This is the red stop button on top of a robotic mower. A gloved hand may strike it anywhere, even at its edge, with up to 150 N. It must work every time.

Heights are in mm from the floor of the keypad recess, up positive; places are from the button's axis.
- The floor is 3 thick, with a 5.5 hole on the axis and four 6.2 holes at (±5.5, ±6.7).
- Under it lies a steel disc, 92 across, top at -3, with 3.3 holes below those four and a 5 hole on the axis. It moves with the cap and takes 2.9 mm screws.
- The switch's plunger tops out at -6. It opens within 1.4 of travel and bottoms at 2.0.
- A coil spring, 10 outside, of 0.7 wire, stands on the floor.
- A seal collar, 27 across and 4.4 high, surrounds it. It carries a rubber V-ring, 35 across, whose lip runs on the cap's underside.
- A film, 0.2 thick, covers the floor from 18 outward.
- Lamps start 23.5 from the axis and must stay visible.

Outdoors; 5,000 a year.

An edge press is the hard case: the cap tips, and the switch may not open. Four posts pass through the floor and take the disc's screws, so a tipped cap hinges on the disc's far edge, 46 mm out. The stroke must then end close to the axis. Six ribs round the stem land on the floor after 1.8 mm, at 4.2 mm radius. The stem still moves 1.8 × 46 / 50.2 = 1.65 mm, against 1.4 needed. A centre press stops 0.2 mm short of the switch's end.

The same ribs centre the spring. A centred 150 N blow lands on about 9 mm² of rib ends, or 16 MPa, which ASA bears. A blow at the edge lands on one or two ribs, at several times that stress, and is to be tested. ASA also keeps its red in the sun.

The cap is 43 mm across, inside the lamps, with a 2 mm wall. It clears the collar by 2.4 mm, so a tipped cap doesn't land there first. The posts have about 0.5 mm of play in their holes. All of it is moulded in one piece, parted at the rim.

CAD program (CadQuery, mm):

```python
"""Stop button cap. Origin at its rim, which rests 2.7 above the recess's floor; the heights among the constants are from the ground, with that floor at 203.5. A stem presses the switch, and its ribs centre the spring and land on the floor; four posts guide it and take the disc's screws."""

import math
import cadquery as cq

STOP_TRAVEL = 1.8
WALL = 3
PAD_Z = 203.5
OVERLAY_T = 0.2
CAP_D, CAP_TOP, CAP_WALL, CAP_GAP = 43, 212.3, 2, 2.5
CAP_H = CAP_TOP - CAP_GAP - OVERLAY_T - PAD_Z
CAP_POSTS = [(x, y) for x in (-5.5, 5.5) for y in (-6.7, 6.7)]
PLUNGER_Z = 197.5
STEM_RIBS = 6
RETAINER_Z = PAD_Z - WALL
SPRING_D = 10
SPRING_WIRE = 0.7


def slope(degrees):
    return math.tan(math.radians(degrees))


def cone(radius, z0, z1, draft, at=(0, 0)):
    """A round boss or hole from z0, where it has that radius, narrowing toward z1."""
    high = abs(z1 - z0)
    return cq.Solid.makeCone(radius, radius - high * slope(draft), high, cq.Vector(*at, z0), cq.Vector(0, 0, z1 - z0))


SPRING_FITTED = CAP_TOP - CAP_WALL - PAD_Z

rim, under = CAP_TOP - CAP_H, CAP_H - CAP_WALL
p = (
    cq.Workplane(obj=cone(CAP_D / 2, 0, CAP_H, 2))
    .edges(">Z")
    .fillet(4.2)
    .cut(cq.Workplane(obj=cone(CAP_D / 2 - CAP_WALL, 0, under, 2)))
    .edges(cq.selectors.NearestToPointSelector((0, 0, under)))
    .fillet(1.8)
    .union(cq.Workplane(obj=cone(2.1, under, PLUNGER_Z - rim, 0.6)))
)

rib = (
    cq.Workplane("XY", origin=(0, 0, under))
    .rect(SPRING_D - 2 * SPRING_WIRE - 0.2, 1.2)
    .extrude(STOP_TRAVEL - SPRING_FITTED, taper=0.6)
)
for i in range(STEM_RIBS // 2):
    p = p.union(rib.rotate((0, 0, 0), (0, 0, 1), i * 360 / STEM_RIBS))

for at in CAP_POSTS:
    p = p.union(cq.Workplane(obj=cone(2.9, under, RETAINER_Z - rim, 0.55, at)))
    p = p.cut(cq.Workplane(obj=cone(1.2, RETAINER_Z - rim, under - 0.3, 0.55, at)))

result = p
```
